- Passes the push of an air piston to a drawbar inside a spindle shaft, to release the tool.
- Datum: axis of the cross pin that joins the two. The pin is hardened, Ø3 × 20, and runs through a slot in the Ø14 shaft and through the Ø6 drawbar.
- The pin must be held by the collar, with no end standing out.
- The piston's flat face, Ø15.8 to Ø37.4 between its chamfers, rests 4.5 mm behind the pin's axis. It must clear the collar by 1 mm while the shaft turns.
- On release it pushes forward with up to 990 N, at standstill, and moves the collar 2.2 mm.
- Otherwise the collar turns with the shaft at 40,000 rpm.
- A return spring round it leaves Ø39 free.
- For 300 spindles a year.

At 40,000 rpm any eccentricity counts, so the collar is a plain ring honed 0.005 to 0.008 mm over its own Ø14 shaft, on which it still slides. With its pin it weighs 11.2 g, so in a Ø14.03 bore a shift across the 0.03 mm of play would change the balance by 0.34 g mm, three times the 0.1 g mm to which the shaft is balanced. The honed bore leaves 0.09 g mm at most. The collar is turned from 42CrMo4, and the pin hole is reamed 0.02 under size to grip the pin. Its inner edges are rounded by 0.1 mm, so that the pin raises no burr against the shaft. The pin's grip also spreads the ring by a few thousandths of a millimetre, so the bore is honed last, with a short plug of the pin's diameter pressed into each side of the hole for the time.

Ø20.5 would be just enough to bury a pin of exactly 20 mm. Such pins may come up to 20.5 mm long, and would then stand out by about 0.1 mm, so the collar is Ø21. The ends of the longest pin reach a radius of √(10.25² + 1.5²) = 10.36 mm, which is 0.14 mm below the surface, and no pin needs picking or grinding. The piston then bears between about Ø15.8 and Ø20.4, or 131 mm², which makes 7.6 MPa at 990 N.

The collar is 7 mm long, centred on the pin. That leaves the 1 mm gap to the piston and 2 mm of metal on each side of the hole.

The pin is the most stressed piece here. As a beam between the collar's walls it sees 185 × 5.6 / 2.65 = 391 MPa at 370 N, and about 1,050 MPa if a stuck tool takes the full 990 N. It must therefore stay a hardened one.

CAD program (build123d, mm):

```python
"""Thrust collar."""

import math
from build123d import *

HONED_PLAY = 0.0065  # the bore is honed 0.005 to 0.008 over its own shaft
TIGHT = 0.02
SHAFT_D = 14
THRUST_D = 21  # buries the cross pin even if it comes 20.5 long
THRUST_L = 7
CROSS_PIN_D = 3
PIN_HOLE_EDGE = 0.1


def section(*corners, origin=0):
    """Half section of a round piece: corners are (diameter, z) or (diameter, z, chamfer); the station origin becomes z = 0."""
    points = [Vector(corner[0] / 2, corner[1] - origin) for corner in corners]
    outline = []
    for i, (point, corner) in enumerate(zip(points, corners)):
        neighbours = (points[i - 1], points[(i + 1) % len(points)])
        outline += [point + (other - point).normalized() * corner[2] for other in neighbours] if len(corner) > 2 else [point]
    with BuildSketch(Plane.XZ) as sketch:
        Polygon(*outline, align=None)
    return sketch.sketch


def band(inner, outer, start, end, edge=0, origin=0):
    """Half section of a plain ring or groove."""
    corners = [(inner, start), (outer, start), (outer, end), (inner, end)]
    return section(*[(*c, edge) if edge and c[0] else c for c in corners], origin=origin)


def radial(angle, r, z):
    """A plane at that angle round the axis, whose normal points outward and whose x runs along the axis."""
    way = Vector(math.cos(math.radians(angle)), math.sin(math.radians(angle)), 0)
    return Plane(way * r + Vector(0, 0, z), x_dir=(0, 0, 1), z_dir=way)


with BuildPart() as collar:
    revolve(band(SHAFT_D + HONED_PLAY, THRUST_D, -THRUST_L / 2, THRUST_L / 2, 0.3), Axis.Z)
    with Locations(radial(90, 0, 0)):
        Hole((CROSS_PIN_D - TIGHT) / 2)
    # the pin hole's two edges in the bore
    fillet([edge for edge in collar.edges() if abs(abs(edge.center().Y) - SHAFT_D / 2) < 0.2], PIN_HOLE_EDGE)

result = collar.part
```
